All optics of a laser welding head refer to this part. Origin: centre of the first mirror; z up the beam, x to the front, y to the right as seen from the front; mm.

- Collimator block on top, at z = 54. A ring of 18 mm enters 2 mm deep.
- First mirror motor: 18 mm, axis leaning 40° forward, nose 21 from the origin. Its mirror is 16 wide.
- Motor cover: on the tower's top, square to that axis and 52 from the origin, its middle 2 forward of the axis. Two M2.5 screws on a diagonal, 16.4 from its middle.
- Fixed mirror: 12.7 × 3, face centre at (−28, 0, −4.9).
- Second mirror at (−4, 0, −17.2); its motor sits in a housing on the left face, y = −18.
- Focus lens drawer: 24 × 9.5, 25 deep from the front at x = 10, z = −41.
- Window block below, at z = −49.5.
- Temperature probe: 3 × 20, upright at x = −19, y = −9. Its upper 10 mm are glued into this part, the rest stands in the window block. Its leads leave through the left face at z = −26.
- Mounting plate on y = 18, M5 screws at (−25, 24) and (−25, −44).
- 4.8 mm beam; no fume may enter.
- 200 N push at the nozzle tip, z = −191.
- 300 a year.

Mirror seats cut in separate pieces would add up their errors, so one block of 6061-T6, milled from each side, carries the first motor and the fixed mirror, and two pins in it locate the second motor's housing.

The mirrors' room is a pocket 27.5 mm deep from the left. It leaves an 8.5 mm wall on the plate's side, and both M5 threads lie outside it, in full metal.

The first motor's seat narrows from 18 to 16.5 mm, so the 16 mm mirror passes through with its motor. The fixed mirror enters from behind through an M14 × 1 thread and rests with its reflecting face on a 1 mm lip. Its thickness therefore does not shift the beam. The lip leaves 11 mm open, and the beam bores are 12 mm, both more than twice the beam.

Neighbouring blocks must meet metal to metal and still seal. Four grooves, 2 mm wide and 1.15 mm deep, take 1.5 mm O-ring cord and squeeze it by 0.35 mm.

CAD program (build123d, mm):

```python
"""Head body."""

from dataclasses import dataclass
from functools import cache
from math import cos, radians, sin, tan
from build123d import *

DOWEL_GRIP = 0.02
LEAD_IN = 0.5
PITCH = {2.5: 0.45, 3: 0.5, 4: 0.7, 5: 0.8, 6: 1, 8: 1.25, 12: 1.75}
SUNK_HEAD = 2.24  # ISO 10642, in diameters
DRILL_POINT = 0.3  # 118 degrees, in diameters
HEAD_TILT = 40
HEAD_W = 36
HEAD_FRONT = 10
HEAD_BACK = -36
HEAD_TOP = 54
TOWER_FRONT, TOWER_TOP, HEAD_CHAMFER = 24, 52, 1.5
COVER_SHIFT = 2
SIDE_SCREWS = [(-31.5, -29.5), (15.5, -12.5), (-28, 15.5)]
SIDE_DOWELS = [(-32.5, -23), (13.5, -6.5)]
FACE_CORD, GROOVE_W, GROOVE_DEPTH = 1.5, 2, 1.15  # an O-ring seals each face between the head's blocks, which meet metal to metal
CHAMBER_GROOVE = [(x, z, 6) for x, z in [(-2.5, 10), (-27, 10), (-30.5, -16), (-22, -31), (5.5, -31), (9, -12), (9, 0.4)]]  # middle line
BEAM_SEAL, COVER_SEAL = 20, 25  # bores of the round O-rings
HEAD_SEAMS = [((16, 43), (-20, 43)), ((6, -25), (-20, -25)), ((20, 32), (26, 2))]  # lines in the plate's side, between the body's sections and along the tower's foot
HEAD_SEAM_W, HEAD_SEAM_DEPTH = 1.2, 0.4
PLATE_SCREWS = [(-25, 24), (-25, -44)]
NOZZLE_X = -4
FIRST_LEG, SECOND_LEG = 90 - 2 * HEAD_TILT, 27  # the beam's fall to the fixed mirror and from it
FIXED_MIRROR_X = -28
MIRROR_LIP = 1
MIRROR_APERTURE = 11
MIRROR_PLUG_D = 14
FIXED_MIRROR_Z = FIXED_MIRROR_X * tan(radians(FIRST_LEG))
SECOND_MIRROR_Z = FIXED_MIRROR_Z - (NOZZLE_X - FIXED_MIRROR_X) * tan(radians(SECOND_LEG))
CHAMBER_DEPTH, CHAMBER_R = 27.5, 4.2
BEAM_BORE = 12
GALVO_D = 18
GALVO_NOSE = 21
MIRROR_W = 16
PROBE_D = 3
WINDOW_PROBE_AT = (-19, -9)
PROBE_WAY_Z = -26
OPTIC_D = 18
OPTIC_T = 3
LENS_RING_PILOT = 2
DRAWER_W = 24
DRAWER_H = 9.5
DRAWER_DEPTH = 25
FOCUS_Z = -41
WINDOW_BLOCK_TOP = -49.5
FLIP = Rot(180, 0, 0)
UPRIGHT = Rot(0, HEAD_TILT, 0)  # the mirror motor's tower, in the head's frame
LEFT = Rot(90, 0, 0)
RIGHT = Rot(-90, 0, 0)


@dataclass(frozen=True)
class Holes:
    """A pattern of like holes; each place lies on the face with its z pointing out of the metal."""
    name: str
    places: list
    d: float
    depth: float
    thread: float = 0  # tapped length
    fine: float = 0  # pitch, if not coarse
    sunk: bool = False
    draw: float = 0  # of a countersink whose screw stands off its axis
    counterbore: tuple = ()  # diameter, depth
    reamed: bool = False

    pitch = property(lambda h: h.fine or PITCH[h.d])
    core = property(lambda h: round(h.d - h.pitch + 0.001, 2 if h.d < 3 else 1))
    bit = property(lambda h: h.core if h.thread else h.d)
    point = property(lambda h: DRILL_POINT * h.bit if h.bit < 12 else 0)  # larger drills are flat


def drill(*patterns):
    """Cuts hole patterns into the part that is being built."""
    for h in patterns:
        steps = [(h.d, 0), (h.d, -h.depth)]
        if 0 < h.thread < h.depth:
            steps[1:] = [(h.d, -h.thread), (h.core, -h.thread), (h.core, -h.depth)]
        if h.sunk:
            mouth = sink_d(h)
            steps[:1] = [(mouth, 0), (h.d, (h.d - mouth) / 2)]
        if h.counterbore:
            wide, deep = h.counterbore
            steps[:1] = [(wide, 0), (wide, -deep), (h.d, -deep)]
        steps[0] = (steps[0][0] + 0.2 * h.sunk, 0.1)
        tool = revolve(half_section([(0, 0.1), *steps, (0, -h.depth - h.point)]), Axis.Z, mode=Mode.PRIVATE)
        with Locations(*h.places):
            add(tool, mode=Mode.SUBTRACT)


def sink_d(holes):
    return round(SUNK_HEAD * int(holes.d) + (2 * holes.draw or 0.05), 2)


def outline(points, plane=Plane.XY):
    """A closed sketch through (x, y) or (x, y, corner radius)."""
    with BuildSketch(plane) as sketch:
        Polygon(*[p[:2] for p in points], align=None)
        for x, y, r in (p for p in points if len(p) == 3):
            fillet(sketch.vertices().sort_by_distance((x, y, 0))[0], r)
    return sketch.sketch


def half_section(points):
    """The sketch of a turned shape, through (diameter, z) or (diameter, z, corner radius)."""
    return outline([(d / 2, *rest) for d, *rest in points], Plane.XZ)


def tapped(name, places, d, thread):
    """Blind threads, drilled two pitches deeper."""
    return Holes(name, places, d, thread + 2 * PITCH[d], thread)


def dowel_seats(places, d, depth):
    return Holes("dowel seats", places, d - DOWEL_GRIP, depth, reamed=True)


def upright(forward, up):
    """A point of the tower's outline as x, z of the head."""
    point = (UPRIGHT * Pos(forward, 0, up)).position
    return point.X, point.Z


def on_tower_front(forward, x):
    """Where an upright face meets the line of that x."""
    return x, (x * cos(radians(HEAD_TILT)) - forward) / sin(radians(HEAD_TILT))


def on_tower_level(up, z):
    """Where a level face meets the line of that z."""
    return (up - z * cos(radians(HEAD_TILT))) / sin(radians(HEAD_TILT)), z


def on_left(x, z, out=0):
    return Pos(x, -HEAD_W / 2 - out, z) * LEFT


def cover_screw_places(up):
    return [UPRIGHT * Pos(COVER_SHIFT + 11.6 * side, 11.6 * side, up) for side in (1, -1)]


def collimator_screw_places(z):
    return [Pos(x, y, z) for x in (11, -20) for y in (13, -13)]


def window_screw_places(z):
    return [Pos(NOZZLE_X + x, y, z) * FLIP for x in (9, -14) for y in (14.8, -14.8)]


FIXED_MIRROR = Pos(FIXED_MIRROR_X, 0, FIXED_MIRROR_Z) * Rot(0, 90 + (SECOND_LEG - FIRST_LEG) / 2, 0) * Pos(0, 0, -OPTIC_T)
FIRST_CLAMP = UPRIGHT * Pos(0, -HEAD_W / 2, GALVO_NOSE + 8) * LEFT
SIDE_PINS = [on_left(x, z) for x, z in SIDE_DOWELS]
COLLIMATOR_FACE, WINDOW_BLOCK_FACE, COVER_FACE = Pos(0, 0, HEAD_TOP), Pos(NOZZLE_X, 0, WINDOW_BLOCK_TOP) * FLIP, UPRIGHT * Pos(COVER_SHIFT, 0, TOWER_TOP)
MIRROR_CELL = Holes("mirror cell", [FIXED_MIRROR * Pos(0, 0, -6.2) * FLIP], MIRROR_PLUG_D, 6.2 + OPTIC_T, 7.6, fine=1)
HEAD_BODY_HOLES = [
    Holes("beam entry", [Pos(0, 0, HEAD_TOP)], BEAM_BORE, HEAD_TOP + 2, counterbore=(OPTIC_D, LENS_RING_PILOT)),
    tapped("collimator threads", collimator_screw_places(HEAD_TOP), 3, 8),
    Holes("beam exit", [Pos(NOZZLE_X, 0, WINDOW_BLOCK_TOP) * FLIP], BEAM_BORE, SECOND_MIRROR_Z - WINDOW_BLOCK_TOP),
    tapped("window block threads", window_screw_places(WINDOW_BLOCK_TOP), 2.5, 6.5),
    tapped("side housing threads", [on_left(x, z) for x, z in SIDE_SCREWS], 3, 10),
    tapped("plate threads", [Pos(x, HEAD_W / 2, z) * RIGHT for x, z in PLATE_SCREWS], 5, 11),
    Holes("drawer lock thread", [on_left(NOZZLE_X, FOCUS_Z)], 3, 8.5, 7.5),
    Holes("motor seat", [UPRIGHT * Pos(0, 0, TOWER_TOP)], MIRROR_W + 0.5, TOWER_TOP + 2, counterbore=(GALVO_D, TOWER_TOP - GALVO_NOSE)),
    tapped("cover threads", cover_screw_places(TOWER_TOP), 2.5, 6),
    Holes("motor clamp thread", [FIRST_CLAMP], 3, 12.5, 11.5),
    dowel_seats(SIDE_PINS, 3, 5),
    Holes("mirror aperture", MIRROR_CELL.places, MIRROR_APERTURE, MIRROR_CELL.depth + MIRROR_LIP + 0.5),
    MIRROR_CELL,
    Holes("way for the probe's leads", [on_left(WINDOW_PROBE_AT[0], PROBE_WAY_Z)], 5, HEAD_W / 2 + WINDOW_PROBE_AT[1] + 1.6),
    Holes("probe seat", [Pos(*WINDOW_PROBE_AT, WINDOW_BLOCK_TOP) * FLIP], PROBE_D + 0.1, PROBE_WAY_Z - WINDOW_BLOCK_TOP)]


def head_outline():
    return [(HEAD_BACK, HEAD_TOP), (HEAD_BACK, WINDOW_BLOCK_TOP), *head_front(), on_tower_level(TOWER_TOP, HEAD_TOP)]


def head_front():
    return [(HEAD_FRONT, WINDOW_BLOCK_TOP), (*on_tower_front(TOWER_FRONT, HEAD_FRONT), 8), upright(TOWER_FRONT, TOWER_TOP)]


def chamber_outline():
    """The mirrors' room; the fixed mirror looks in through its slanted back wall"""
    wall = [(FIXED_MIRROR * Pos(along, 0, OPTIC_T + MIRROR_LIP)).position for along in (-13.2, 10)]
    return [(x, z, CHAMBER_R) for x, z in [(-3, 8), *((p.X, p.Z) for p in wall), (-12, -20), (-12, -29), (4, -29), (7, -12), (7, -0.5)]]


def groove_line(line):
    """The middle of an O-ring's groove, from an outline or from the bore of a round ring."""
    if isinstance(line, list):
        return outline(line)
    with BuildSketch() as circle:
        Circle((line + FACE_CORD) / 2)
    return circle.sketch


def cut_groove(line, place):
    """Cuts an O-ring's groove into the part that is being built; the place lies on the face with its z pointing out of the metal."""
    middle = groove_line(line)
    with BuildSketch(Plane(place)) as groove:
        add(offset(middle, GROOVE_W / 2, mode=Mode.PRIVATE))
        add(offset(middle, -GROOVE_W / 2, mode=Mode.PRIVATE), mode=Mode.SUBTRACT)
    extrude(groove.sketch, amount=-GROOVE_DEPTH, mode=Mode.SUBTRACT)


def drawer_slot(z, play=0):
    w, h = DRAWER_W / 2 - play, DRAWER_H / 2 - play
    return [(y, z + up, 3.5 - play) for y, up in ((w, h), (-w, h), (-w, -h), (w, -h))]


def cut_drawer_slot(block, z):
    """The chamfer at its mouth leads the drawer's O-ring in."""
    extrude(outline(drawer_slot(z), Plane.YZ.offset(HEAD_FRONT)), amount=-DRAWER_DEPTH, mode=Mode.SUBTRACT)
    front = next(face for face in block.faces().filter_by(Plane.YZ) if face.inner_wires())
    chamfer(front.inner_wires()[0].edges(), LEAD_IN)


@cache
def make_head_body():
    with BuildPart() as body:
        extrude(outline(head_outline(), Plane.XZ), amount=HEAD_W / 2, both=True)
        rims = [edge for side in body.faces().filter_by(Plane.XZ) for edge in side.edges()]
        chamfer([edge for edge in rims if edge.center().X > HEAD_FRONT - 1 and edge.center().Z < TOWER_TOP / 2], HEAD_CHAMFER)
        extrude(outline(chamber_outline(), Plane.XZ.offset(HEAD_W / 2)), amount=-CHAMBER_DEPTH, mode=Mode.SUBTRACT)
        cut_drawer_slot(body, FOCUS_Z)
        for line, face in ((CHAMBER_GROOVE, on_left(0, 0)), (COVER_SEAL, COVER_FACE), (BEAM_SEAL, COLLIMATOR_FACE), (BEAM_SEAL, WINDOW_BLOCK_FACE)):
            cut_groove(line, face)
        with BuildSketch(Plane.XZ.offset(-HEAD_W / 2)):
            for start, end in HEAD_SEAMS:
                SlotCenterPoint((Vector(start) + Vector(end)) / 2, end, HEAD_SEAM_W)
        extrude(amount=HEAD_SEAM_DEPTH, mode=Mode.SUBTRACT)
        drill(*HEAD_BODY_HOLES)
    return body.part


result = make_head_body()
```
